The part connects a pool cleaner to its suction hose and lets the hose twist freely. Take the face it turns on as z = 0.

- Below: a fixed plastic washer, 42.4 mm across with a 34 mm hole.
- Round it: a collar with a 43 mm recess from z = 0 to 2.5, then an inward lip with a 39.2 mm hole up to z = 4.6. The lip must keep the part from lifting out.
- Hose: the soft cuff of a nominal 38 mm pool hose, pushed on by hand and pulled off by hand.
- Pull along the axis: 60 N, when someone lifts the cleaner by its hose.
- Leaves and gravel of 8 mm pass through it, so the passage should stay wide and smooth.
- It runs in pool water with no grease, outdoors.

Yearly need: 20,000.

It turns under load with only water between the faces, so I choose acetal, which slides well and hardly swells. It is moulded in one piece without a seam along the taper, where a seam would leak under the cuff.

The foot is a flange 42.1 mm across and 2.2 mm thick. That leaves 0.3 mm of play under the collar's lip, enough to turn freely. The lip covers about 1.4 mm of it all round, some 180 mm2, so a 60 N pull is only 0.3 MPa.

Above the collar the outside tapers from 38.6 to 35 mm over 39.5 mm. A 38 mm cuff starts easily and wedges about 7 mm short of the collar. Four rings stand 0.2 mm high, low enough to strip out of the mould. Only the lowest, 38.2 mm across, helps a 38 mm cuff grip; the next is 37.5 mm across, and the upper three touch only a tighter cuff.

The bore narrows with the outside, from 34.6 to 31 mm, so the wall stays at about 2 mm. The tip's rim has one small notch.

The model, in CadQuery:

```python
"""Hose cone. The face it turns on, the brief's z = 0, lies at z = 13.4 here."""

import cadquery as cq

NECK_D, NECK_TOP, BORE_D = 43, 12.4, 34
COLLAR_TOP = 18
CONE_BASE_D, CONE_TIP_D, CONE_TOP, CONE_RINGS, RING_PITCH = 38.6, 35, 57.5, 4, 7.8  # the 38 mm bore of a pool hose's cuff wedges on it
RING_HEIGHT, SCALLOP, SCALLOP_AT = 0.2, (1, 3), 220
WASHER = 1
CONE_FLANGE = 2.2

CONE_FOOT, CONE_FLANGE_R = NECK_TOP + WASHER, NECK_D / 2 - 0.45


def radius(z):
    return (CONE_BASE_D + (CONE_TIP_D - CONE_BASE_D) * (z - COLLAR_TOP) / (CONE_TOP - COLLAR_TOP)) / 2


heights = [CONE_TOP - k * RING_PITCH for k in range(CONE_RINGS, 0, -1)]
shoulder = CONE_FOOT + CONE_FLANGE

section = (
    cq.Workplane("XZ")
    .moveTo(BORE_D / 2 + 0.3, CONE_FOOT)
    .lineTo(CONE_FLANGE_R, CONE_FOOT)
    .lineTo(CONE_FLANGE_R - 0.05, shoulder)
    .lineTo(CONE_BASE_D / 2 + 0.05, shoulder)
    .lineTo(CONE_BASE_D / 2, COLLAR_TOP)
)
for z in heights:
    section = section.lineTo(radius(z - 0.5), z - 0.5).threePointArc(
        (radius(z) + RING_HEIGHT, z), (radius(z + 0.5), z + 0.5)
    )
cone = (
    section.lineTo(radius(CONE_TOP - 0.5), CONE_TOP - 0.5)
    .lineTo(CONE_TIP_D / 2 - 0.5, CONE_TOP)
    .lineTo(CONE_TIP_D / 2 - 2, CONE_TOP)
    .close()
    .revolve(360, (0, 0), (0, 1))
)

# A small scallop in the rim
(depth, height), rim = SCALLOP, CONE_TIP_D / 2
scallop = (
    cq.Workplane("XZ")
    .polyline([(rim - depth, CONE_TOP), (rim + depth, CONE_TOP), (rim + depth, CONE_TOP - 2 * height)])
    .close()
    .extrude(rim, both=True)
    .rotate((0, 0, 0), (0, 0, 1), SCALLOP_AT)
)

result = cone.cut(scallop)
```
